- 200,000 a year, for the two ends of a row of AA cells in a battery toy.
- It takes the current of one cell, 1 A at most, to a thin wire behind the bay's floor.
- Measure from the corner where end wall (z = 0) meets floor (y = 0); the corner has a radius of 0.8 mm.
- The cell's axis is at x = -7.25, y = 7.2, and its end at z = 1.75. That end may be flat or a nub 5.1 mm across. The cell enters toward the floor.
- The floor is 1.5 mm thick. It has a slot centred on x = -5.3, 3.2 mm long in x and open from z = 0 to 1.4.
- A 1.85 mm peg stands on the floor at x = 0, z = 5. Once the contact is in, its end is melted into a head 3.2 mm across.
- A rib on the wall at x = -8.5 is 1.2 mm wide and 1.05 mm high.
- Soldering is done from behind the floor.

The contact needs a springy side and a quiet side: the leaf moves with each cell, while the soldered wire must not. Both come from one stamping of 0.2 mm stainless spring strip, nickel plated so that it takes solder.

The plate against the wall is 4 mm wide, and its foot is held at the peg through a 2 mm hole. The leaf reaches to x = -9.2, where it touches a nub or a flat end alike, and narrows to 1.8 mm so that the cell can ride over it.

The leaf is bent up by 17.7°, so that its free tip stands at z = 2.4. A leaf that rises only to z = 1.75, just where the cell ends, does not press on the cell at all, and a 49.5 mm cell, 0.8 mm shorter than the one drawn for, leaves it a gap of 0.4 mm at each end. At z = 2.4 the tip is still pressed back 0.25 mm by that short cell. The longest cell, 50.5 mm, presses it back 0.75 mm, which puts less than 900 MPa on its root; full-hard 301 strip bears that.

This holds only if the leaf at the cell's other end rises as far. That leaf belongs to the bridge contact, which joins the cell to the next one, and it rises to 1.75 mm. With it the short cell still lies 0.15 mm loose: 53.8 mm between the end walls, less 49.5, 2.4 and 1.75. The bridge contact's designer is therefore asked to bend its leaves up by 17.7° too, to 2.4 mm.

The tail leaves the plate below the leaf, with a gap of 0.9 mm, so the leaf bends freely. It runs sideways as an arm 1.6 mm wide, then down through the slot as a tail 2.2 mm wide. It ends at y = -3.1, which leaves 1.6 mm beyond the floor for the wire. Tail and arm stay flat in the plane of the plate and need no further bend.

The part in FreeCAD (millimetres):

```python
"""End contact. One leaf, and a solder tail that passes the floor."""

import math
import FreeCAD as App
import Part
from FreeCAD import Vector

PIN = 2.0
CELL_LONG = 50.3
CELL_Y = 14.3
BAY_LOW = 56
BAY_HIGH = 109.8
BAY_FLOOR = 7.1
STRIP, CONTACT_BEND, WING_WIDE, WING_NOSE = 0.2, 1.2, 5, 1.8  # cell contacts
WING_ROOT, WING_KNEE, WING_TIP = 2.3, 4.5, 9.2  # a leaf tapers from its knee, so that a cell slides in over it
WING_PRESS = 0.65  # so far the cell presses a leaf's tip back; the leaf is drawn free
WING_Y, WING_RISE = CELL_Y - BAY_FLOOR, (BAY_HIGH - BAY_LOW - CELL_LONG) / 2 + WING_PRESS
CONTACT_HALF, FOOT_LONG, FOOT_PEG, TAIL_X, TAIL_WIDE, TAIL_Y = 2.0, 8, 5, 5.3, 2.2, 4
X, Y, Z = Vector(1, 0, 0), Vector(0, 1, 0), Vector(0, 0, 1)


def flipped(points, side=-1):
    return [(side * p[0], *p[1:]) for p in points]


def mitred(a, b, c, by):
    """The corner b of the line a, b, c, moved to its right."""
    u, v = (Vector(q[0] - p[0], q[1] - p[1], 0).normalize() for p, q in ((a, b), (b, c)))
    step = (u + v).cross(Z) * (by / (1 + u.dot(v)))
    return b[0] + step.x, b[1] + step.y


def band(line, wide):
    """The outline of a strip along a line."""
    run = [tuple(2 * u - v for u, v in zip(*line[:2])), *line, tuple(2 * u - v for u, v in zip(*line[:-3:-1]))]
    left, right = ([mitred(*run[k:k + 3], by) for k in range(len(line))] for by in (-wide / 2, wide / 2))
    return left + right[::-1]


def outline(points, radii):
    """A flat face. Each corner is rounded by its radius."""
    corners = []
    for k, (here, r) in enumerate(zip(points, radii)):
        if not r:
            corners.append((here,))
            continue
        u = (points[k - 1] - here).normalize()
        v = (points[(k + 1) % len(points)] - here).normalize()
        half = u.getAngle(v) / 2
        reach = r / math.tan(half)
        middle = here + (u + v).normalize() * (r / math.sin(half) - r)
        corners.append((here + u * reach, middle, here + v * reach))
    edges = []
    for this, following in zip(corners, corners[1:] + corners[:1]):
        if len(this) > 1:
            edges.append(Part.Arc(*this).toShape())
        edges.append(Part.LineSegment(this[-1], following[0]).toShape())
    return Part.Face(Part.Wire(edges))


def prism(axis, points, start, end):
    """An outline drawn at start and extruded to end. Along X it is (y, z), along Y (x, z), along Z (x, y).
    Corners are rounded by their third number."""
    u, v = (Y, Z) if axis == X else (X, Z) if axis == Y else (X, Y)
    places = [u * p[0] + v * p[1] + axis * start for p in points]
    radii = [p[2] if len(p) > 2 else 0 for p in points]
    return outline(places, radii).extrude(axis * (end - start))


def contact(wings):
    """A plate on z = 0, its foot along the floor y = 0, and leaves that press on the cells."""
    outer = CONTACT_BEND + STRIP
    piece = prism(X, ((WING_Y + WING_WIDE / 2, 0), (0, 0, outer), (0, FOOT_LONG), (STRIP, FOOT_LONG), (STRIP, STRIP, CONTACT_BEND), (WING_Y + WING_WIDE / 2, STRIP)), -CONTACT_HALF, CONTACT_HALF)
    piece = piece.cut(Part.makeCylinder(PIN / 2, 2, Vector(0, -1, FOOT_PEG), Y))
    leaf = band(((0, STRIP / 2), (WING_ROOT, STRIP / 2), (WING_TIP, WING_RISE - STRIP / 2)), STRIP)
    leaf[1], leaf[4] = (*leaf[1], CONTACT_BEND), (*leaf[4], outer)
    piece = piece.multiFuse([prism(Y, flipped(leaf, s), WING_Y - WING_WIDE / 2, WING_Y + WING_WIDE / 2) for s in wings]).removeSplitter()
    taper = ((WING_KNEE, WING_WIDE / 2), (WING_TIP, WING_NOSE / 2), (WING_TIP + 1, WING_NOSE / 2), (WING_TIP + 1, WING_WIDE), (WING_KNEE, WING_WIDE))
    for s in wings:
        for t in (1, -1):
            piece = piece.cut(prism(Z, [(s * x, WING_Y + t * y) for x, y in taper], -1, 3))
    return piece


def tail_outline():
    out, inner, top = -TAIL_X - TAIL_WIDE / 2, -TAIL_X + TAIL_WIDE / 2, WING_Y - WING_WIDE / 2 - 0.9
    return [(0, top), (out, top, 0.6), (out, TAIL_Y - BAY_FLOOR, 0.6), (inner, TAIL_Y - BAY_FLOOR, 0.6), (inner, top - 1.6, 0.3), (0, top - 1.6)]


piece = contact((-1,))
piece = piece.fuse(prism(Z, tail_outline(), 0, STRIP)).removeSplitter()

result = piece
Part.show(result)
```
